Behind the front ball bearing of a servo motor, something must stop the outer ring from moving to the rear; that is this part's job. The datum is the bearing's rear face, which is flush with the end of the cast hub round it. The outer ring is 90 mm outside and runs in to 74, where the seal begins. The hub is 113 outside.

Four M4 screws come through the hub from the front, on a 101 circle at 45°, and end 5.5 mm behind the datum. They must find their threads here, because nobody can reach behind once the motor is closed. The shaft's collar, 52 across, turns in the middle, and the winding begins 9 mm behind the datum. The push is 490 N. It is dry in there, but up to 110 °C. Yearly need: 1,500.

The load is small: 490 N over four screws is 123 N each. What matters is thread length and clearance, so a plain flat ring will do, laser cut from S235, then drilled and tapped in a jig. Steel lets the M4 threads go straight into the part, with no loose nuts.

At 5 mm thick it gives seven turns of thread and stays 4 mm short of the winding. The bore is 80 mm, so the ring touches the bearing only on its outer ring and keeps 3 mm away from the seal; it also clears the turning collar by 14 mm all round. The outside is 114 mm, about that of the hub, which leaves 4.5 mm of metal beyond each thread. After tumbling to take off the burrs, it is zinc plated.

The part in FreeCAD (millimetres):

```python
"""Holding plate."""

import math
import FreeCAD as App
import Part
from FreeCAD import Vector

HUB_D = 114
CUP_RELIEF = 80
CUP_PCD = 101
HOLDER_T = 5


def polar(r, angle):
    return r * math.cos(math.radians(angle)), r * math.sin(math.radians(angle))


def circle_of(count, diameter, start=0):
    return [polar(diameter / 2, start + k * 360 / count) for k in range(count)]


HOLDER_HOLES = circle_of(4, CUP_PCD, 45)


def holes(part, points, diameter, top, depth):
    """Cuts plain holes from the height top down into the part."""
    drills = [Part.makeCylinder(diameter / 2, depth, Vector(x, y, top - depth)) for x, y in points]
    return part.cut(drills)


def make_ring(bore, outside, length):
    return Part.makeCylinder(outside / 2, length).cut(Part.makeCylinder(bore / 2, length))


plate = make_ring(CUP_RELIEF, HUB_D, HOLDER_T)
plate = holes(plate, HOLDER_HOLES, 4, HOLDER_T, HOLDER_T)

result = plate
Part.show(result)
```
